- Closes the grease room of two spur gears in the left leg of a robot's wrist head.
- Datum: the upper gear's axis, on the leg's flat joint face. y across, z up; outward is away from the leg.
- Joint face: 144 mm wide, from z −160 to a round top at z 72.
- Openings in it: 127 mm across at z 0, and 85 mm across at z −99.
- Both gears' shafts end 1 mm inside the joint face.
- A paper gasket, 0.5 mm thick, lies between.
- It must keep grease in and carton dust out (IP54), take an occasional knock, and come off for work on the gears.
- It adds to the weight at the very end of the arm, so it should be light. It carries no load from the drive.
- Quantity: one per robot, 1,500 a year.

Nothing inside reaches past the joint face, so the cover can be flat there, and one milling pass makes the whole sealing surface. The plate is 6 mm thick, enough to press a paper gasket evenly where the screws are close, and to stand a knock. Aluminium A356 keeps it light. A sand casting needs only a simple pattern.

Its outline follows the leg and stands about 1 mm proud at the sides and top. Over the upper gear the outside carries a round pad, 9 mm thick with a rim of 12.

Beside the large opening the land is only 8.5 mm wide, so the screws are small: nine M4. Four are at each side, spaced at most 78 mm apart along the sides. With these alone the gap across the bottom is 116 mm. There the land is 18.5 mm wide, but that does not make up for it: at the same pressure on the gasket the plate bows about five times as much as over 78 mm, (116/78)⁴, and grease can seep out. So the ninth sits in the middle of that land, at y 0, z −151, and the gaps there are 58 mm. Holes to match are asked of the designers of the gasket and the leg: 4.5 mm in the gasket, and an M4 thread 9 mm deep in the leg, as for the other eight. The holes are drilled in the same set-up as the joint face.

CAD program (build123d, mm):

```python
"""Gear cover. Its joint face lies at x = -97, and outward is -X; y and z are as in the brief."""

from functools import cache
from math import cos, radians, sin, tan
from typing import NamedTuple
from build123d import *

X, Y, Z, O = Vector(1, 0, 0), Vector(0, 1, 0), Vector(0, 0, 1), Vector(0, 0, 0)
METRIC = {4: (0.7, 4.5, 7, 3), 5: (0.8, 5.5, 8.5, 4), 6: (1, 6.6, 10, 5), 8: (1.25, 9, 13, 6), 10: (1.5, 11, 16, 8),
          12: (1.75, 13.5, 18, 10), 16: (2, 17.5, 24, 14), 20: (2.5, 24, 30, 17), 24: (3, 26, 36, 19)}
CIRCLIPS = {17: (16.2, 1, 21), 20: (19, 1.2, 23.4), 45: (42.5, 1.75, 52), 47: (49.5, 1.75, 41), 55: (58, 2, 49), 85: (87, 2.5, 80.2), 90: (92, 2.5, 85.2)}
LEAD = 0.5  # lead-in chamfer
EDGE = 0.4  # chamfer on cut edges that a hand meets
FACE_DEPTH = 2.3
FACE_WIDTH = 4
POINT = 140  # drill point


def frame(at, z, x=None):
    """A place with its z along an axis."""
    return Location(Plane(at, x_dir=x or (Y if abs(z.X) > 0.9 else X), z_dir=z))


def spot(place, *point):
    return (place * Pos(*point)).position


def way(place, direction):
    return spot(place, direction) - place.position


def polar(radius, angle):
    return radius * cos(radians(angle)), radius * sin(radians(angle))


class Holes(NamedTuple):
    """Drilled from the points against out. tap: length of thread; jig: drilled in a jig; sunk: its mouth lies open, and is countersunk there."""
    at: list
    out: Vector
    d: float
    depth: float
    tap: float = 0
    ream: bool = False
    flat: bool = False
    jig: bool = False
    sunk: bool = False


class Facing(NamedTuple):
    """A milled face between two corners, with the cutter's radius."""
    low: tuple
    high: tuple
    out: Vector
    radius: float
    height: float = 8


class Groove(NamedTuple):
    """For a circlip in a bore; at: its inner flank."""
    at: Vector
    out: Vector
    bore: float


class Gland(NamedTuple):
    """For an O-ring in a face."""
    at: Vector
    out: Vector
    bore: float


class Rim(NamedTuple):
    """The chamfered outer edge of a round face, or the mouth of a round recess."""
    at: Vector
    out: Vector
    d: float
    mouth: bool = False


class Bolts(NamedTuple):
    """Cap screws of class 12.9. at: where they cross the joint face; out: toward the heads; grip: what they clamp."""
    size: int
    length: int
    grip: float
    at: list
    out: Vector

    def heads(self):
        return [p + self.out * self.grip for p in self.at]

    def clear(self, from_face=False, past=1, **how):
        at, out = (self.at, -self.out) if from_face else (self.heads(), self.out)
        return Holes(at, out, METRIC[self.size][1], self.grip + past, **how)

    def tapped(self, through=0, **how):
        pitch = METRIC[self.size][0]
        thread = max(through, self.length - self.grip) + 2 * pitch
        return Holes(self.at, self.out, self.size, thread + 2 * pitch, thread, **how)

    def seen_from(self, place):
        back = place.inverse()
        return self._replace(at=[spot(back, p) for p in self.at], out=way(back, self.out))


HEAD_LEFT = -97
HEAD_BOTTOM = -160
PLATE = [(-72, HEAD_BOTTOM, 8), (72, HEAD_BOTTOM, 8), (72, 72, 71), (-72, 72, 71)]
LID_THICK, GASKET = 6, 0.5
LID_BOLTS = Bolts(4, 14, LID_THICK + GASKET, [Vector(HEAD_LEFT, s * y, z) for s in (-1, 1) for y, z in (polar(68, 60), (68, 0), (58, -68), (58, -146))]
                  + [Vector(HEAD_LEFT, 0, -151)], -X)  # the last halves the gap across the bottom


def outline(corners):
    with BuildSketch() as sketch:
        Polygon(*[c[:2] for c in corners], align=None)
        for c in corners:
            if len(c) > 2:
                fillet(sketch.vertices().sort_by_distance((*c[:2], 0))[0], c[2])
    face = sketch.face()
    return face if face.normal_at().Z > 0 else -face


def oblong(u0, v0, u1, v1, radius):
    return [(u0, v0, radius), (u1, v0, radius), (u1, v1, radius), (u0, v1, radius)]


def spun(profile, at=O, axis=Z):
    with BuildPart() as body:
        revolve(Plane.XZ * outline(profile), Axis.Z)
    return frame(at, axis) * body.part


def drawn(corners, plane, height, draft=1.5, edge=0):
    """A prism that narrows by its draft as it leaves the plane, with its far edge rounded."""
    face = plane * outline(corners)
    face = face if height > 0 else -face
    with BuildPart() as body:
        extrude(face, abs(height), taper=draft)
        if edge:
            fillet(body.faces().sort_by(Axis(O, face.normal_at()))[-1].edges(), edge)
    return body.part


def sleeve(bore, outside, length, z=0):
    return spun([(bore / 2, z), (outside / 2, z), (outside / 2, z + length), (bore / 2, z + length)])


def drill_size(holes):
    return round(holes.d - METRIC[holes.d][0], 2) if holes.tap else holes.d


def cutters(cut):
    """The room that a machined feature takes."""
    if isinstance(cut, Holes):
        r = drill_size(cut) / 2
        tip = 0 if cut.flat else r / tan(radians((118 if cut.jig else POINT) / 2))
        mouth = [(r, -cut.tap), (cut.d / 2, -cut.tap)] if cut.tap else []
        mouth += [(cut.d / 2, -EDGE), (cut.d / 2 + EDGE + 0.5, 0.5)] if cut.sunk else [(cut.d / 2, 0.5)]
        hole = spun([(0, -cut.depth - tip), (r, -cut.depth), *mouth, (0, 0.5)])
        return [frame(p, cut.out) * hole for p in cut.at]
    if isinstance(cut, Groove):
        d, thick, _ = CIRCLIPS[cut.bore]
        return [frame(cut.at, cut.out) * sleeve(0, d, thick + 0.1)]
    if isinstance(cut, Gland):
        return [frame(cut.at, cut.out) * sleeve(cut.bore, cut.bore + 2 * FACE_WIDTH, FACE_DEPTH + 0.5, -FACE_DEPTH)]
    if isinstance(cut, Rim) and cut.mouth:
        return [spun([(cut.d / 2 + EDGE + 1, 1), (cut.d / 2 - 1, -EDGE - 1), (cut.d / 2 - 1, 1)], cut.at, cut.out)]
    if isinstance(cut, Rim):
        return [spun([(cut.d / 2 - EDGE - 1, 1), (cut.d / 2 + 1, -EDGE - 1), (cut.d / 2 + 1, 1)], cut.at, cut.out)]
    if isinstance(cut, Facing):
        place = frame((Vector(cut.low) + Vector(cut.high)) / 2, cut.out)
        u, v, _ = (abs(c) for c in spot(place.inverse(), cut.high))
        return [place * Solid.extrude(outline(oblong(-u, -v, u, v, cut.radius)), Z * cut.height)]
    r, core, h = cut.d / 2, cut.island / 2, cut.height
    lead, slope = (cut.ramp[0], tan(radians(cut.ramp[1]))) if cut.ramp else (LEAD, 1)
    if cut.fit and core:
        top = [(r, h + 0.5), (core - (lead + 0.5) * slope, h + 0.5), (core, h - lead)]
    elif cut.fit:
        top = [(r, h - lead), (r + (lead + 0.2) * slope, h + 0.2), (0, h + 0.2)]
    else:
        top = [(r, h), (core, h)]
    return [spun([(core, 0), (r, 0), *top], cut.at, cut.out)]


def machine(cuts):
    """Takes the features off the piece that is being built."""
    if cuts:
        add([room for cut in cuts for room in cutters(cut)], mode=Mode.SUBTRACT)


def side_at(x):
    return Plane.YZ.offset(x)


@cache
def lid_form():
    with BuildPart() as form:
        add(drawn([(y * 73 / 72, z + (z > 0), r) for y, z, r in PLATE], side_at(HEAD_LEFT + 2), -LID_THICK - 2, 2))
        add(spun([(0, 0), (61, 0), (60, 12, 2), (52, 12), (50, 9), (0, 9)], X * HEAD_LEFT, -X))
    return form.part


LID_CUTS = [Facing((HEAD_LEFT, -100, -260), (HEAD_LEFT, 100, 165), X, 40), LID_BOLTS.clear(from_face=True)]
form = lid_form()
cores = []
cuts = LID_CUTS

with BuildPart() as piece:
    add(form)
    for core in cores:
        add(core, mode=Mode.SUBTRACT)
    machine(cuts)

result = piece.part
```
